Twelve steel wires, 2.5 mm thick and 30 degrees apart, form the rear basket of a fan's guard, and this piece joins them at the centre and fixes them to the head. The wires lie on its front from a radius of 26 mm outward. Behind it is the front of a housing 114 mm across, flat out to 100 mm, with four M4 screw places on a 29 mm radius and twelve 8 mm air holes on a 44 mm radius, both midway between wires. Two screw heads, 8 mm across and 3 mm high, stand out of that face 17 mm from the centre and have to be cleared, as does the motor shaft. The basket's rim takes pushes of 10 N at 221 mm radius. The finish is bright, and the yearly number is 50,000.

What matters here is weld length and a flat seat. A disc of 114 mm, as wide as the housing, gives each wire 31 mm to lie on. I take low-carbon DC01 sheet, 1.2 mm thick, because it resistance-welds to wire and is chromed together with the finished basket.

A push of 10 N on the rim makes 2.2 N m. The four screws stand on a 41 mm square, so the loaded pair takes about 27 N each. The middle hole is 46 mm across: the screw heads behind reach out to 21 mm radius, and it clears them by 2 mm while leaving 3.7 mm of metal inside the screw holes. The twelve 8 mm holes continue the housing's air holes. With every hole between the wires, no weld lands on a hole. Everything is flat, so one compound die pierces and blanks it in a stroke.

The model, in FreeCAD:

```python
"""Rear plate."""

import math

import FreeCAD as App
import Part
from FreeCAD import Vector

COVER_R = 57
RIBS = 12
REAR_PLATE_T = 1.2
REAR_PLATE_HOLE = 46
GUARD_SCREW = 29
AIR_HOLE_D = 8
AIR_HOLE_R = 44


def polar_holes(diameter, radius, start, count):
    """Cylinders for a ring of holes through the plate."""
    holes = []
    for i in range(count):
        a = math.radians(start + i * 360 / count)
        pos = Vector(radius * math.cos(a), radius * math.sin(a), -1)
        holes.append(Part.makeCylinder(diameter / 2, REAR_PLATE_T + 2, pos))
    return holes


def plate_holes(plate):
    """Cut the guard's screw holes and the cooling holes, in line with those in the housing's front."""
    return plate.cut(
        polar_holes(4.5, GUARD_SCREW, 45, 4)
        + polar_holes(AIR_HOLE_D, AIR_HOLE_R, 15, RIBS)
    )


plate = Part.makeCylinder(COVER_R, REAR_PLATE_T).cut(
    Part.makeCylinder(REAR_PLATE_HOLE / 2, REAR_PLATE_T + 2, Vector(0, 0, -1))
)

result = plate_holes(plate)
Part.show(result)
```
